We need the insulation for a flat ceiling over a heated room. It lies in an aluminium tray, 1480 mm wide outside, in 1.27 mm sheet whose edges turn up 100 mm with an inside radius of 4 mm. The tray is 1540 mm long and lies between the flanges of two roof trusses, which leave a clear bay 1541 mm long. Two of your pieces side by side fill a bay.

Above is an attic with moving outside air, down to -34 °C; below, the room is at 15 °C. Each piece may let through no more than 20 W. It carries nothing but itself, and it's glued down. People build the roof on trestles, so one person should be able to lay a piece in. Three a house, 180 a year.

The limit of 20 W sets the thickness. A piece covers about 1.13 m², with 49 K across it. Polyisocyanurate foam conducts about 0.025 W/mK, so 60 mm would pass 23 W. I take 76 mm, which passes 18 W and still lies below the tray's 100 mm edges.

Each board is 770 mm long, so two of them leave 1 mm in the bay. Across the tray it measures 1469 mm, 5.5 mm short of the outside at each edge. The tray's bends end at 5.3 mm, so a square-edged board lies flat without trimming.

It is a plain block, sawn from insulation board on a panel saw. Nothing is screwed to it, so there are no holes. Rigid foam also keeps its thickness in the attic's draught, where loose wool would shift.

The model, in OpenSCAD:

```openscad
// Ceiling core. Two boards to a tray, between the trusses' flanges

$fn = 96;

LENGTH = 3250;
WIDTH = 1480;
CORE_EDGE = 5.5;
TRUSS_FLANGE = 36;
TRUSS_AT = 12;
CEILING_FOAM = 76;

CEILING_FROM = TRUSS_AT + TRUSS_FLANGE + 0.5;
CEILING_TO = LENGTH / 2 - TRUSS_FLANGE - 0.5;

length = (CEILING_TO - CEILING_FROM) / 2;

translate([0, CORE_EDGE, 0])
    cube([length, WIDTH - 2 * CORE_EDGE, CEILING_FOAM]);
```
